We need the sloped panel at the stern of a tracked robot, the one the crew walks up to. It closes an opening that leans 45°: 270 mm between two upright side walls and 154 mm up the slope. Those walls are 3 mm mild steel, and the hull around them is welded and coated as one. They run on outward past the panel to the hull's upright stern and level top, so the panel lies in a recess up to 77 mm deep.

It carries four fittings: an emergency stop (M22, mushroom head Ø40), a battery isolator (M22, Ø36 over its handle), a charging socket (M22, flange Ø32) and a fibre socket (M16, flange Ø23). Their bodies reach up to 50 mm behind the panel, where there is room.

People wear thick gloves and will punch the stop button without looking. They mustn't catch the isolator while doing so. It works in rain and gets hosed down. 40 a year.

The panel fills a welded opening, so it is a flat laser-cut plate of S235, 270 × 154 mm. At 3 mm it matches the side walls, so the weld heats both evenly, and it takes the hull's coating afterwards. A flat plate with welded edges leaves only the fittings to seal.

Seen from behind, the stop button sits 65 mm from the left edge and 38 mm up the slope. The isolator is 130 mm across and 95 mm up, so the centres are √(65² + 57²) = 86 mm apart. Less the two radii of 20 and 18 mm, that leaves 48 mm between mushroom and isolator. Charging and fibre sockets are at 165 and 225 mm across, both 38 mm up, away from the button.

The blind punch sets both places. A gloved fist is about 110 mm wide and needs 55 mm on either side of the button's centre. With the button only 40 mm across, the fist would strike the left wall first, which there stands 38 mm off the panel, higher than the mushroom's 31 mm. With the isolator only 50 mm further across than the button, even a centred fist would have just √(50² + 57²) − 18 − 55 = 3 mm to spare, and a blind punch could catch it. Where they sit, a centred fist clears the wall by 65 − 55 = 10 mm and the isolator by √(65² + 57²) − 18 − 55 = 13 mm, and the isolator clears the charging socket by √(35² + 57²) − 18 − 16 = 33 mm.

The holes are 0.3 mm over the thread: 22.3 mm, the standard hole for 22 mm switches, and 16.3 mm for the fibre socket.

The part in build123d (millimetres):

```python
"""Rear panel. The origin is the middle of the lower edge, on the outer face; x runs up the slope, y to the left as seen from behind, z outward."""

from collections import namedtuple
from math import sqrt
from build123d import *

HULL_TOP = 358
SHEET = 3
HORN_Y, PANEL_FOOT = 135, 249  # the rear panel leans 45 degrees between two side walls
PANEL_LENGTH = (HULL_TOP - PANEL_FOOT) * sqrt(2)
PANEL_PLAY = 0.3
PANEL_FITTINGS = {"Stop button": (38, -70), "Isolator": (95, -5), "Charge socket": (38, 30), "Fibre socket": (38, 90)}  # (up the slope, from the middle to the right as seen from behind)
ANTENNA_LENGTH = 730
OUT = Mode.SUBTRACT
HANGING = (Align.CENTER, Align.CENTER, Align.MAX)


def outline(points, radius=0):
    """A polygon; a third number rounds that corner."""
    with BuildSketch() as sketch:
        with BuildLine():
            Polyline(*[p[:2] for p in points], close=True)
        make_face()
        for p in points:
            if size := (p[2] if len(p) > 2 else radius):
                fillet(sketch.vertices().sort_by_distance((*p[:2], 0))[0], size)
    return sketch.sketch


def oblong(x0, x1, y0, y1, radius=0):
    return outline([(x0, y0), (x1, y0), (x1, y1), (x0, y1)], radius)


def slab(sketch, z0, z1, mode=Mode.ADD, at=Location()):
    """Extrudes a sketch between two heights."""
    extrude(at * Pos(0, 0, z0) * sketch, amount=z1 - z0, dir=Plane(at).z_dir, mode=mode)


def drill(places, d, depth):
    with Locations(*places):
        Cylinder(d / 2, depth, align=HANGING, mode=OUT)


def fitting_hole(name, place, t):
    drill([place], FITTINGS[name].thread + PANEL_PLAY, t)


Fitting = namedtuple("Fitting", "thread pitch length outside")  # outside: the profile over the panel
FITTINGS = {"Stop button": Fitting(22, 1.5, 50, [(29, 0), (29, 9), (20, 9), (20, 17), (40, 17), (40, 24), (30, 30), (0, 31)]),
            "Isolator": Fitting(22, 1.5, 45, [(34, 0), (34, 6), (22, 8), (22, 22), (0, 22)]),
            "Socket": Fitting(22, 1.5, 22, [(30, 0), (30, 3), (24, 3), (24, 8), (27, 8), (27, 22), (0, 22)]),
            "Charge socket": Fitting(22, 1.5, 26, [(32, 0), (32, 3), (26, 3), (26, 8), (30, 8), (30, 24), (0, 24)]),
            "Fibre socket": Fitting(16, 1, 22, [(23, 0), (23, 3), (16, 3), (16, 8), (20, 8), (20, 22), (0, 22)]),
            "Drain plug": Fitting(16, 1, 7, [(22, 0), (22, 3), (18, 5), (0, 5)]),
            "Rear camera": Fitting(22, 1.5, 22, [(30, 0), (30, 12), (22, 14), (20, 11), (0, 12)]),
            "Pilot lamp": Fitting(16, 1, 20, [(19, 0), (19, 2), (14, 3), (10, 6), (0, 7)]),
            "Antenna": Fitting(16, 1, 16, [(24, 0), (24, 4), (20, 4), (20, 22), (14, 26), (14, 50), (18, 52), (18, 96), (16, 98), (16, ANTENNA_LENGTH - 20), (18, ANTENNA_LENGTH - 20),
                                           (18, ANTENNA_LENGTH - 3), (12, ANTENNA_LENGTH), (0, ANTENNA_LENGTH)]),
            "Conduit plug": Fitting(32, 1.5, 18, [(42, 0), (42, 4), (36, 4), (36, 38), (26, 43), (0, 43)])}

with BuildPart() as panel:
    slab(oblong(0, PANEL_LENGTH, -HORN_Y, HORN_Y), -SHEET, 0)
    for name, (up, y) in PANEL_FITTINGS.items():
        fitting_hole(name, Pos(up, -y), SHEET)

result = panel.part
```
